Crews change a drone's two battery packs in the field, with gloves on. This part shuts the rear of the battery bay.

Datum: the underside of the body's plate on the centre line; y rearward, z up.

- Packs: rear faces at y = 125, tops at z = -28, inner sides at x = ±2. Their cables leave outside x = ±54.
- The plate is 1.5 mm thick and ends at y = 156. It has M4 nuts at x = ±22, y = 144, for thumb screws from below.
- It must hold 59 N rearward, both packs at 1 g, with under 1 mm between packs and gate.
- It must not be possible to fit it back to front.
- It comes off completely, by hand, in rain and mud.
- 120 a year.

A bent plate under two thumb screws is quick to remove and has nothing to jam with mud. It is 2 mm 5052, laser-cut and bent twice.

The front wall hangs at y = 125.5, so it clears the packs by 0.5 mm. It reaches down to z = -50 and overlaps them by 22 mm. At 68 mm wide it covers 32 mm of each pack and stays clear of the cables. With the whole 59 N at its lower edge, the bend sees 59 x 50 / 45 = 65 MPa; 1.2 mm sheet would see about 180, close to yield.

The flange runs back under the plate to the second bend, where a key rises 10 mm just behind the plate's edge. Turned round on the level, the key would meet the plate's underside and the gate could not seat. Turned end over end, a gate with the key alone does seat: its wall stands up 4.5 mm behind the plate's edge and its key ends at z = -12, 16 mm above the packs, so nothing holds them. A stainless M4 flush-head clinch stud prevents that. It is pressed in from above, after anodising, at x = 0, y = 144 and stands 8 mm below the flange; turned over, the stud meets the plate, and the M4 x 6 thumb screws, which reach 4 mm past the flange, stay 4 mm short of it. The free corners are rounded to 6 mm for hands.

The part in CadQuery (millimetres):

```python
"""Battery gate. Hangs behind the packs on two thumb screws; its origin is on the lower plate's underside."""

import cadquery as cq

CLEAR = {2.5: 2.9, 3: 3.4, 4: 4.5, 5: 5.5}
PACK_L = 250
PACK_PLAY = 0.5
TRAY_FRONT = PACK_L / 2 + PACK_PLAY
GATE_T, GATE_BEND, GATE_W, GATE_H, GATE_KEY, GATE_R, GATE_SCREW = 2, 2, 68, 50, (158.5, 10), 6, (22, 144)  # its key stands behind the plate's edge, and stops it seating when turned round on the level
GATE_STUD = (4, 8)  # diameter, and height below the flange; this clinch stud stops the gate seating when turned end over end

key_y, key_h = GATE_KEY
screw_x, screw_y = GATE_SCREW
inner, outer = GATE_BEND, GATE_BEND + GATE_T

gate = (
    cq.Workplane("YZ")
    .moveTo(TRAY_FRONT, -GATE_H)
    .lineTo(TRAY_FRONT, -outer)
    .tangentArcPoint((outer, outer))
    .lineTo(key_y - inner, 0)
    .tangentArcPoint((inner, inner))
    .lineTo(key_y, key_h)
    .lineTo(key_y + GATE_T, key_h)
    .lineTo(key_y + GATE_T, outer - GATE_T)
    .tangentArcPoint((-outer, -outer))
    .lineTo(TRAY_FRONT + GATE_T + inner, -GATE_T)
    .tangentArcPoint((-inner, -inner))
    .lineTo(TRAY_FRONT + GATE_T, -GATE_H)
    .close()
    .extrude(GATE_W / 2, both=True)
    .edges("|Y")
    .edges("<Z or >Z")
    .fillet(GATE_R)
    .copyWorkplane(cq.Workplane("XY"))
    .pushPoints([(screw_x, screw_y), (-screw_x, screw_y)])
    .hole(CLEAR[4], GATE_T)
)

# the stud is bought, and drawn in one with the gate
stud = (
    cq.Workplane("XY", origin=(0, screw_y, -GATE_T))
    .circle(GATE_STUD[0] / 2)
    .extrude(-GATE_STUD[1])
)

result = gate.union(stud)
```
